Under a robotic mower, a screwed cover closes the battery bay. Splashed water and wet clippings reach the joint, and the owner opens it only to change the battery, perhaps years apart. The joint must then close tight again.

The cover has a groove 2.7 mm wide and 1.5 mm deep. Measured from the cover's centre, the groove's middle line is a rectangle of 130 x 47.1 mm with corner radii of 9.5 mm. The chassis floor above is flat and comes down onto the cover's face. Four screws at (±45, ±30) mm pull the two together; the cover is plastic, so the closing force should stay low. Design what goes into the groove, for 20,000 mowers a year.

A round cord needs little force to close, which suits a plastic cover with four screws. At 2 mm diameter it stands 0.5 mm out of the 1.5 mm groove, so it is squeezed by a quarter. Its section is 3.1 mm² in a groove of 4.05 mm², or 78 % full, so the cover can close face to face.

Silicone is chosen because it springs back well after years under pressure, and the joint has to seal again after a battery change.

The seal is pressed as an endless ring to the groove's own path, 130 x 47.1 mm with 9.5 mm corners. It has no glued joint that could leak, and it lies in the groove without being stretched round the corners. The mould parts at the cord's mid-height, which puts the flash on the inner and outer sides, away from the two sealing faces.

Eight pairs of nubs hold the ring in the cover. With the mower on its back for a battery change, the groove faces down as the cover goes on, and a plain 2 mm cord, 0.7 mm narrower than the groove, could drop out and be pinched, so the joint would leak. The nubs are spread round the ring, on the cord's inner and outer sides at mid-height, each 0.45 mm proud, 0.8 mm high and 2 mm long. They make the cord 2.9 mm wide there, so it grips the groove by 0.2 mm, and its section of about 3.9 mm² still fits the groove's 4.05 mm².

The part in FreeCAD (millimetres):

```python
"""Battery seal."""

import FreeCAD as App
import Part
from FreeCAD import Vector

BAY_SIZE = (121, 38.1)
BAY_SEAL = (4.5, 2)
NUB_L, NUB_H = 2, 0.8
NUB_W = BAY_SEAL[1] + 2 * 0.45  # over a pair of nubs, which grips the 2.7 mm groove

x, y = (size / 2 + BAY_SEAL[0] for size in BAY_SIZE)
radius = 5 + BAY_SEAL[0]

arcs = [
    Part.makeCircle(radius, Vector(i * (x - radius), j * (y - radius), 0), Vector(0, 0, 1), start, start + 90)
    for i, j, start in ((1, -1, 270), (1, 1, 0), (-1, 1, 90), (-1, -1, 180))
]
edges = []
for arc, following in zip(arcs, arcs[1:] + arcs[:1]):
    edges.append(arc)
    edges.append(Part.makeLine(arc.valueAt(arc.LastParameter), following.valueAt(following.FirstParameter)))
path = Part.Wire(edges)

profile = Part.Wire(Part.makeCircle(BAY_SEAL[1] / 2, Vector(x - radius, -y, 0), Vector(1, 0, 0)))
seal = path.makePipeShell([profile], True, False)


def nub(width, length, x, y):
    return Part.makeBox(width, length, NUB_H, Vector(x - width / 2, y - length / 2, -NUB_H / 2))


# Three pairs of nubs on each long side and one on each short side, about 42 apart
nubs = [nub(NUB_L, NUB_W, i, j) for i, j in ((-42, -y), (0, -y), (42, -y), (-42, y), (0, y), (42, y))]
nubs += [nub(NUB_W, NUB_L, i, 0) for i in (-x, x)]

result = seal.fuse(nubs).removeSplitter()
Part.show(result)
```
